On a boring machine, this part carries the work table up and down a column by 89 mm, moved by a hand screw.

Millimetres; F is forward of the column way's face, B is below the table's seat.

- Way: dovetail 82 at the root, 16 deep, 60° flanks; its top is at B74 at the highest setting.
- Gib: 6.2 thick, on the right flank, with screw seats at F8 and B84, B136 and B188.
- Thrust block: 46 wide, 24 high, front face at F29, centred at B153, two M6 threads 30 apart. It must be pushed down without loading those screws.
- Column's nut: 46 wide, reaching F24; must pass.
- Table: M8 threads at F55 and F92, 45 off centre; its recess is 144 wide and ends at F119.
- Screw: at F14; its knob starts at B213.
- Clamp: 1,933 N down at F63.
- The screw needs oiling in place.

Quantity: 300 yearly.

The clamp presses 49 mm in front of the screw, which puts 95 N·m on the dovetail. The slide is therefore long: 210 mm, which stops 3 mm above the knob and keeps 136 mm engaged at the top setting.

Grey iron, sand cast, gives the upright and its table shelf in one piece. Dovetail, channel and seat are milled. The shelf is about 17 mm thick at its root, 27 mm behind the clamp's line: 52 N·m on a 138 mm width is 8 MPa, before counting the rib below.

The dovetail is cut wider on the right for the gib, and three M8 screws through that side press it. A channel 48 mm wide and 26 mm deep passes the column's nut with 1 mm at each side. From the thrust block's top down it is 3 mm deeper, which leaves a ledge on the block's top. That ledge carries the clamp's force, so the M6 screws aren't sheared. A 6.6 mm hole in the front lets an oil can reach the screw.

CAD program (FreeCAD, mm):

```python
"""Slide. The origin is at the lower end of its rear face, which runs on the column way: F is -x, B is 210 - z, and -y is the operator's right."""

import FreeCAD as App
import Part
from FreeCAD import Vector
from math import cos, radians, tan

FRONT = Vector(-1, 0, 0)
REAR = Vector(1, 0, 0)
RIGHT = Vector(0, -1, 0)
UP = Vector(0, 0, 1)
DOWN = Vector(0, 0, -1)
BOTH = (-1, 1)
CLEAR = {4: 4.5, 5: 5.5, 6: 6.6, 8: 9, 10: 11, 14: 14.5}
SINK_M6 = (11, 6.5)
PLAY = 0.05
OUTER_DRAFT, CAST_R, SPOT_D, SPOT_DEPTH = 1, 3, 17, 1.5  # castings; spot faces for M8
WAY_ROOT_W = 82
WAY_DEPTH = 16
FLANK = tan(radians(30))
SLIDE_W, SLIDE_T, SLIDE_H, SLIDE_SHELF, SLIDE_SHELF_T, SLIDE_RIB_T = 138, 36, 210, 110, 14, 12
SLIDE_CHANNEL_W, SLIDE_CHANNEL_DEPTH, GIB_SPOT_D, GIB_SPOT_Y = 48, 26, 22, SLIDE_W / 2 - 2
GIB_T = 6.2
GIB_SCREW_H = (22, 74, 126)
WAY_GAP = 0.5
WAY_PLAY = 3 * PLAY
GIB_W = GIB_T / cos(radians(30))
BLOCK_H = 24
BLOCK_BOLT_Y = 15
LEDGE, LEDGE_R = 3, 5  # the thrust block is let in, and bears the clamp's force on a ledge; radius of the ledge's corner reliefs
THRUST_H = 57
OIL_HOLE_H = 160
TABLE_BOLT_X = (-55, -92)
TABLE_BOLT_Y = 45
THRUST_SEAT = SLIDE_CHANNEL_DEPTH + LEDGE


def centred(width, middle=0):
    return middle - width / 2, middle + width / 2


def prism(points, way):
    """The solid that a polygon sweeps along a vector."""
    points = [Vector(*p) for p in points]
    return Part.Face(Part.makePolygon(points + points[:1])).extrude(way)


def drill(shape, places, way, d, depth):
    return shape.cut([Part.makeCylinder(d / 2, depth, Vector(*at), way) for at in places])


def blend_at(shape, places, r):
    """Fillets the edge next to each place."""
    spots = [Part.Vertex(*at) for at in places]
    return shape.makeFillet(r, [min(shape.Edges, key=lambda e: e.distToShape(spot)[0]) for spot in spots])


ledge_relief_ys = centred(SLIDE_CHANNEL_W - 2 * LEDGE_R)


def table_bolts(z):
    return [(x, s * TABLE_BOLT_Y, z) for x in TABLE_BOLT_X for s in BOTH]


def gib_places(y):
    return [(-WAY_DEPTH / 2, -y, z) for z in GIB_SCREW_H]


def thrust_screws(x):
    return [(x, s * BLOCK_BOLT_Y, THRUST_H) for s in BOTH]


slide_mouth = -(WAY_ROOT_W + WAY_PLAY) / 2 - GIB_W - WAY_GAP, (WAY_ROOT_W + WAY_PLAY) / 2
thrust_ledge = THRUST_H + BLOCK_H / 2
oil_hole = [(-SLIDE_CHANNEL_DEPTH, BLOCK_BOLT_Y, OIL_HOLE_H)]


def slide_casting():
    shelf, root = SLIDE_H - SLIDE_SHELF_T - SPOT_DEPTH, SLIDE_RIB_T / 2 + 1
    half, slope = SLIDE_W / 2, tan(radians(OUTER_DRAFT))
    rise = SLIDE_T * slope
    front = half - (SLIDE_SHELF - SLIDE_T) * slope

    # plate and shelf, widest at the parting plane
    body = prism([
        (0, rise - half, CAST_R), (0, half - rise, CAST_R),
        (-SLIDE_T, half, CAST_R), (-SLIDE_SHELF, front, CAST_R),
        (-SLIDE_SHELF, -front, CAST_R), (-SLIDE_T, -half, CAST_R),
    ], UP * (SLIDE_H - CAST_R))
    body = body.cut(prism([
        (-SLIDE_SHELF, -SLIDE_W, 0), (-SLIDE_SHELF, -SLIDE_W, shelf),
        (-SLIDE_T, -SLIDE_W, shelf - 1.5), (-SLIDE_T, -SLIDE_W, 0),
    ], Vector(0, 2 * SLIDE_W, 0)))

    # lower edge of the plate, with its rounded corners
    y = half - CAST_R
    lower = [prism([(-SLIDE_T, -y, 0), (0, -y, rise), (0, -y, CAST_R), (-SLIDE_T, -y, CAST_R)], Vector(0, 2 * y, 0))]
    for s in BOTH:
        corner = [Vector(-SLIDE_T, s * y, 0), Vector(0, s * y, rise), Vector(0, s * y, CAST_R), Vector(-SLIDE_T, s * y, CAST_R)]
        face = Part.Face(Part.makePolygon(corner + corner[:1]))
        lower.append(face.revolve(corner[3], Vector(s, 0, 0), 90))

    # rib under the shelf
    rib = prism([
        (-SLIDE_T, root, 0), (-SLIDE_SHELF, root - 1.5, 0),
        (-SLIDE_SHELF, 1.5 - root, 0), (-SLIDE_T, -root, 0),
    ], UP * SLIDE_H)
    rib = rib.common(prism([
        (-SLIDE_T, -root, 4), (-SLIDE_T, -root, shelf + 1), (4 - SLIDE_SHELF, -root, shelf + 1),
        (4 - SLIDE_SHELF, -root, shelf - 4), (-SLIDE_T - 4, -root, 4),
    ], Vector(0, 2 * root, 0)))

    casting = body.multiFuse(lower).removeSplitter().fuse(rib).removeSplitter()
    roots = [(-SLIDE_T, SLIDE_W / 4, shelf), (-SLIDE_T, root, shelf / 2), (-2 * SLIDE_T, root, shelf)]
    return blend_at(casting, [(-SLIDE_T, 0, 4), (4 - SLIDE_SHELF, 0, shelf), *[(x, s * y, z) for x, y, z in roots for s in BOTH]], CAST_R)


def thrust_seat():
    """The seat of the thrust block, with the reliefs in the corners of its ledge."""
    def at(y, z):
        return Vector(-THRUST_SEAT, y, z)

    low, high = centred(SLIDE_CHANNEL_W)
    left, right = ledge_relief_ys
    edges = [
        Part.LineSegment(at(low, 0), at(low, thrust_ledge)),
        Part.Arc(at(low, thrust_ledge), at(left, thrust_ledge + LEDGE_R), at(left + LEDGE_R, thrust_ledge)),
        Part.LineSegment(at(left + LEDGE_R, thrust_ledge), at(right - LEDGE_R, thrust_ledge)),
        Part.Arc(at(right - LEDGE_R, thrust_ledge), at(right, thrust_ledge + LEDGE_R), at(high, thrust_ledge)),
        Part.LineSegment(at(high, thrust_ledge), at(high, 0)),
        Part.LineSegment(at(high, 0), at(low, 0)),
    ]
    return Part.Face(Part.Wire([e.toShape() for e in edges])).extrude(REAR * LEDGE)


floor = -WAY_DEPTH - WAY_GAP
slide = slide_casting()
slide = slide.cut(prism([(x, y - s * x * FLANK, 0) for s, y in zip(BOTH, slide_mouth) for x in (0, floor)[::s]], UP * SLIDE_H))
slide = slide.cut(Part.makeBox(SLIDE_CHANNEL_DEPTH, SLIDE_CHANNEL_W, SLIDE_H, Vector(-SLIDE_CHANNEL_DEPTH, -SLIDE_CHANNEL_W / 2, 0)))
slide = slide.cut(thrust_seat()).removeSplitter()
slide = drill(slide, gib_places(0), RIGHT, 8, SLIDE_W / 2)
slide = drill(slide, gib_places(GIB_SPOT_Y), RIGHT, GIB_SPOT_D, 2 * SPOT_DEPTH)
slide = drill(slide, oil_hole, FRONT, CLEAR[6], SLIDE_T - SLIDE_CHANNEL_DEPTH)  # an oil can reaches the height screw
slide = drill(slide, thrust_screws(0), FRONT, CLEAR[6], SLIDE_T)
slide = drill(slide, thrust_screws(SPOT_DEPTH - SLIDE_T), FRONT, SINK_M6[0], SPOT_DEPTH)
slide = drill(slide, table_bolts(SLIDE_H), DOWN, CLEAR[8], SLIDE_SHELF_T)
slide = drill(slide, table_bolts(SLIDE_H - SLIDE_SHELF_T), DOWN, SPOT_D, 2 * SPOT_DEPTH)

result = slide.removeSplitter()
Part.show(result)
```
